Please design the lid that limits evaporation from a stirred glass vessel at 37 °C. The medium may be dilute acid. Volume: 3200 a year.

Heights are from the vessel's rim. The bore is 101 mm and the flange 130 mm across. Hold-down pegs reach in to 59.5 mm from the vessel's axis.

A 9.95 mm stirrer shaft turns in the middle, up to 1 mm off the axis. On it sits a soft ring, 24 mm across, its top at 4.5 mm. When the shaft is raised this ring must take the lid up, and on the way down the lid must find the vessel again unaided. While stirring, lid and ring must not touch.

Provide two places for a sampling tube of 3 mm, at least 10 mm from the glass. Its stopper has a neck of 7.8 mm, 4 mm long, and needs a level seat 13 mm across.

The lid stays on its shaft, so its hole can be a closed one: 12 mm, which leaves 1 mm round the shaft. Its flat seat lies 6.5 mm above the rim, 2 mm clear of the ring while stirring.

Coming down, the lid can be 1 mm off the shaft and the shaft 1 mm off the vessel. The spigot's lower edge is therefore 96.8 mm across, 2.1 mm inside the bore all round, and its cone widens to 100.2 mm at the rim to centre the lid. The 112 mm edge laps the glass by 5.5 mm and stays 3.5 mm inside the pegs.

Two 8 mm ports lie 34 mm from the axis, which puts the tube 15 mm from the glass. Each has a raised, level face for the stopper.

Polypropylene stands the acid, and 3200 a year pays for a mould. Most of the disc is about 2.3 mm thick, so it cools evenly. A waisted boss with a funnelled top surrounds the hole; two slides form the waist.

The model, in CadQuery:

```python
"""Lid. It stays on its shaft, at any angle; the cone of its spigot leads it back into the vessel."""

import cadquery as cq

LID_D, LID_CROWN, LID_H, LID_PORT_AT, LID_PORT_D, LID_PORT_Z, LID_SPIGOT = 112, 9, 24, 24, 8, 7, 4
LID_HOLE = 12
LID_SEAT_D = 26
LID_SEAT_Z = 6.5


def turned(*points):
    """Revolves a half section of (radius, z) about Z."""
    return cq.Workplane("XZ").polyline(points).close().revolve(360, (0, 0, 0), (0, 1, 0))


LID_UNDERSIDE = [(LID_HOLE / 2, LID_SEAT_Z), (LID_SEAT_D / 2, LID_SEAT_Z), (47.4, 1), (47.6, -LID_SPIGOT), (48.4, -LID_SPIGOT), (49.9, -1.2), (50.1, 0), (LID_D / 2, 0)]
LID_FUNNEL = [(10.5, LID_H), (LID_HOLE / 2 + 0.5, 18)]

ports = [(LID_PORT_AT, side * LID_PORT_AT) for side in (-1, 1)]
port_bosses = (
    cq.Workplane("XY", origin=(0, 0, 4.3))
    .pushPoints(ports)
    .eachpoint(cq.Solid.makeCone(7, 6.8, LID_PORT_Z - 4.3), True)
)
port_holes = (
    cq.Workplane("XY", origin=(0, 0, 1))
    .pushPoints(ports)
    .eachpoint(cq.Solid.makeCone(LID_PORT_D / 2, LID_PORT_D / 2 + 0.15, LID_PORT_Z), True)
)

lid = (
    turned(*LID_UNDERSIDE, (LID_D / 2 - 0.1, 2), (11.5, LID_CROWN), (10, 11), (10, 17), (13, 22), (13, LID_H), *LID_FUNNEL)
    .union(port_bosses)
    .cut(port_holes)
)

result = lid
```
